This part melts PLA at about 230 °C in a printer's hot end. The filament's line is x = y = 0.

- From above: a heat break with an M6 thread 4.5 mm long. The heat sink's underside is 2.5 mm over this part.
- From below: a V6 nozzle, M6, tightened hot with 1.5 N m against the heat break's end, inside this part. Its hexagon must not touch.
- Heater: a cartridge 6 mm across and 20 mm long, which must sit tight yet be replaceable.
- Temperature sensor: M3 thread, 5 mm long, close to the heater.
- Leads of both leave toward -x.
- A plastic air duct stands at y = 15.5 mm; keep 5 mm of air.
- Four a year.

Heat has to go from cartridge to nozzle with little drop, so the block is aluminium. A piece of 6061-T6 flat bar, 16 × 10 mm, is sawn to 32 mm and drilled in a jig; it needs no milling.

The height of 10 mm follows from the threads. The heat break fills 4.5 mm of the M6 hole and the nozzle 5.5 mm. They meet inside, and the nozzle's hexagon stays off the block.

The cartridge's hole is 20 mm deep from the end face and stops 3 mm short of the M6 thread, with 2 mm of metal above and below. An M3 set screw from the side clamps the cartridge and lets it go again.

The sensor's thread lies 6.5 mm beside the heater's centre, with 2 mm of metal between. The near side ends at y = 10, which leaves 5.5 mm of air to the duct.

The model, in OpenSCAD:

```openscad
// Heater block.

$fn = 96;
eps = 0.01;

heater_x = [-26, 6];
heater_y = [-6, 10];
heater_h = 10;
cartridge = [6, 20];  // cartridge heater 6 x 20
thermistor_y = 6.5;

m3_pitch = 0.5;  // ISO metric coarse

// Holes start at the origin and run along +z.
module drill(d, depth) {
    translate([0, 0, -eps])
        cylinder(d = d, h = depth + eps);
}

// A blind thread is drilled three pitches deeper at its core size.
module blind_tap(m, pitch, depth) {
    drill(m, depth);
    drill(m - pitch, depth + 3 * pitch);
}

difference() {
    translate([heater_x[0], heater_y[0], -heater_h / 2])
        cube([heater_x[1] - heater_x[0], heater_y[1] - heater_y[0], heater_h]);

    // nozzle, M6 through
    translate([0, 0, heater_h / 2])
        rotate([180, 0, 0])
            drill(6, heater_h + eps);

    // heater
    translate([heater_x[0], 0, 0])
        rotate([0, 90, 0])
            drill(cartridge[0], cartridge[1]);

    // thermistor, M3
    translate([heater_x[0], thermistor_y, 0])
        rotate([0, 90, 0])
            blind_tap(3, m3_pitch, 6);

    // set screw, M3 through to the cartridge
    translate([-13, heater_y[1], 0])
        rotate([90, 0, 0])
            drill(3, 8);
}
```
